In our leg exerciser a carriage pushes the calf frame through a single pin on the machine's centre line. This part spreads that push to the two calf tubes.

Take the pin as datum. The calf tubes are 18 mm stainless, with axes 128 mm either side of the centre line. The part meets them 272 mm from the pin, measured along its own plane, and the tubes cross that plane at 32.5°. A pair of 3 mm lugs, cut to suit your part, will bridge the first 28 mm from the pin.

The worst push is 1,100 N at the pin, up to 13° out of the part's plane. It is in plain sight beside the patient, and is wiped with disinfectant every day. Yearly need: 300.

One bent tube does the job: a cross piece behind the pin, and two legs in the planes of the calf tubes, so that each leg meets its tube without a sideways offset. Bending it from one length saves two mitred corner welds. Stainless 304, polished, stands the disinfectant without paint.

The cross piece is the weak place. Taken as a simple beam, 1,100 N over 256 mm gives 70.4 N m. An 18 × 2 mm tube has a section modulus of 363 mm³, so it sees 194 MPa, below the yield of about 205 MPa even with no help from the corners. A 1.5 mm wall would reach 237 MPa. The slant of the push bends each leg's end with 550 N × 272 mm × sin 13° = 34 N m, or 93 MPa.

The corners are bent to 36 mm, twice the diameter, on a mandrel. The leg ends are coped to the 18 mm calf tubes at 32.5°, so the joint closes to within 1 mm all round for welding.

CAD program (CadQuery, mm):

```python
"""Yoke. The origin is the middle of the cross piece; the pin lies at x = -28, and the legs run along +x."""

import cadquery as cq

SIDES = (-1, 1)  # near, far
FRAME_Y = 128  # half the distance between the side tubes
CALF_SLOPE = 12.5
YOKE_SLOPE = 20
YOKE_LEG = 244
CALF_D = 18
YOKE_WALL, YOKE_BEND, YOKE_SHORT = 2, 36, 4

yoke_path = (
    cq.Workplane("XY")
    .moveTo(YOKE_LEG - YOKE_SHORT, -FRAME_Y)
    .lineTo(YOKE_BEND, -FRAME_Y)
    .tangentArcPoint((0, -FRAME_Y + YOKE_BEND), relative=False)
    .lineTo(0, FRAME_Y - YOKE_BEND)
    .tangentArcPoint((YOKE_BEND, FRAME_Y), relative=False)
    .lineTo(YOKE_LEG - YOKE_SHORT, FRAME_Y)
)

yoke = (
    cq.Workplane("YZ", origin=(YOKE_LEG - YOKE_SHORT, -FRAME_Y, 0))
    .circle(CALF_D / 2)
    .circle(CALF_D / 2 - YOKE_WALL)
    .sweep(yoke_path)
)

calf_tube = (
    cq.Workplane("YZ")
    .cylinder(100, CALF_D / 2)
    .rotate((0, 0, 0), (0, 1, 0), CALF_SLOPE + YOKE_SLOPE)
)
for s in SIDES:
    yoke = yoke.cut(calf_tube.translate((YOKE_LEG, s * FRAME_Y, 0)))  # coped to the calf tubes

result = yoke
```
